This block closes the lower end of an electric cylinder and holds the fixed bearings of its ball screw. Heights are from its lower face, which stands on a flat plate.

- Two angular contact bearings, 12 × 32 × 10, lie from 2 to 22 mm. A retainer with a 31.9 mm nose clamps them from below with four M4 screws on a 41 mm circle.
- The 16 mm screw passes on upward.
- On top sits the barrel, 58 mm square, with a seat of 48.6 mm, 4 deep. Four M5 tie screws at (±22.5, ±22.5) run from the plate through the block into the barrel.
- A stop collar with a 44 mm rim and a pressed spigot of 27.06 × 7.5 mm stands inside the barrel.

Thrust is 4.1 kN either way, and the collar takes as much when the leg overruns. Dust must stay out of the barrel. We build 300 a year.

Bearing seat and barrel spigot must share one axis, or the screw runs crooked in the barrel. The block is milled from 6061: first the bearing seat from below, then the barrel side, dialled in on that bore.

The height follows from the stack: 22 mm to the bearing shoulder, 2 mm of relief, a 3 mm web and 8 mm for the collar's spigot. That makes 35 mm, of which 32 is the block and 3 the barrel spigot.

The relief is 26 mm wide, so only the outer ring touches the shoulder, which takes the pull. The push goes through the retainer into four M4 threads, 9 mm deep, about 1 kN each.

The spigot is 48.56 mm, 0.04 mm under the barrel's seat. Round it lies a groove 1.15 mm deep for an O-ring of 1.5 mm cord, squeezed by 0.35 mm. The outside is 58 mm square like the barrel, and the 18 mm bore clears the screw.

The model, in CadQuery:

```python
"""Bearing housing."""

from math import radians, tan
import cadquery as cq

LEAD_IN = 0.5  # chamfer on bores, spigots and shaft ends
RUN = 0.04  # taken off a shaft that runs or slips in its bore
M4, M5 = (4, 0.7), (5, 0.8)  # diameter, pitch
CLEARANCE = {M4: 4.5, M5: 5.5}
CLEVIS_H = 28
CASE_H = 41
PLATE_T = 11
BARREL_W = 58
TIE_HOLES = [(x, y) for x in (-22.5, 22.5) for y in (-22.5, 22.5)]
BARREL_SEAT_D = 48.6
BLOCK_R = 3
SPIGOT_D = BARREL_SEAT_D - RUN
SPIGOT_H = 3
HOUSING_H = 32
ORING_BORE = 50
ORING_GROOVE_W = 2.1
ORING_GROOVE_H = 1.15
CASE_Z = CLEVIS_H
PLATE_Z = CASE_Z + CASE_H
HOUSING_Z = PLATE_Z + PLATE_T
SCREW_BEARING = (12, 32, 10)  # 7201, a matched pair back to back
RETAINER_T = 5
RETAINER_NOSE = 2.5
RETAINER_PCD = 41
RETAINER_HOLES = [(RETAINER_PCD / 2 * x, RETAINER_PCD / 2 * y) for x, y in ((1, 0), (0, 1), (-1, 0), (0, -1))]
RETAINER_GAP = 0.5  # to the housing, so that the nose clamps the outer rings
RETAINER_TAP, HOUSING_BORE, HOUSING_RELIEF_D, HOUSING_RELIEF_H = 9, 18, 26, 2
RETAINER_Z = HOUSING_Z - RETAINER_GAP - RETAINER_T
BEARING_Z = RETAINER_Z + RETAINER_T + RETAINER_NOSE
SCREW_SHOULDER = BEARING_Z + 2 * SCREW_BEARING[2]
COLLAR_SEAT_D = 27
COLLAR_SEAT = 8


def drilled_depth(thread, depth):
    """Depth of the full core hole under a blind thread."""
    d, pitch = thread
    return depth + 2 * pitch


def blind_thread(thread, depth):
    """A blind tapped hole with its core hole and drill point, from z = 0 upward."""
    d, pitch = thread
    core, floor = (d - pitch) / 2, drilled_depth(thread, depth)
    corners = [(0, 0), (d / 2, 0), (d / 2, depth), (core, depth), (core, floor), (0, floor + core / tan(radians(59)))]
    return cq.Workplane("XZ").polyline(corners).close().revolve(360, (0, 0, 0), (0, 1, 0))


ORING_GROOVE = (ORING_BORE / 2 - 0.1, ORING_BORE / 2 - 0.1 + ORING_GROOVE_W)
HOUSING_SEAT = SCREW_SHOULDER - HOUSING_Z

housing = (
    cq.Workplane("XY")
    .rect(BARREL_W, BARREL_W)
    .extrude(HOUSING_H)
    .edges("|Z")
    .fillet(BLOCK_R)
    # spigot and O-ring groove
    .faces(">Z")
    .workplane(origin=(0, 0, 0))
    .circle(SPIGOT_D / 2)
    .extrude(SPIGOT_H)
    .faces(">Z")
    .workplane(offset=-SPIGOT_H, origin=(0, 0, 0))
    .circle(ORING_GROOVE[1])
    .circle(ORING_GROOVE[0])
    .cutBlind(-ORING_GROOVE_H)
    # bearing seat, bore and relief
    .faces("<Z")
    .workplane(origin=(0, 0, 0))
    .cboreHole(HOUSING_BORE, SCREW_BEARING[1], HOUSING_SEAT)
    .faces("<Z")
    .workplane(origin=(0, 0, 0))
    .hole(HOUSING_RELIEF_D, HOUSING_SEAT + HOUSING_RELIEF_H)
    # collar seat
    .faces(">Z")
    .workplane(origin=(0, 0, 0))
    .hole(COLLAR_SEAT_D, COLLAR_SEAT)
    # tie rod holes
    .faces(">Z")
    .workplane(origin=(0, 0, 0))
    .pushPoints(TIE_HOLES)
    .hole(CLEARANCE[M5])
)

for x, y in RETAINER_HOLES:
    housing = housing.cut(blind_thread(M4, RETAINER_TAP).translate((x, y, 0)))

bearing_mouth = housing.faces("<Z").edges(cq.selectors.RadiusNthSelector(-1))
housing = housing.faces(">Z").edges().add(bearing_mouth).chamfer(LEAD_IN)

result = housing
```
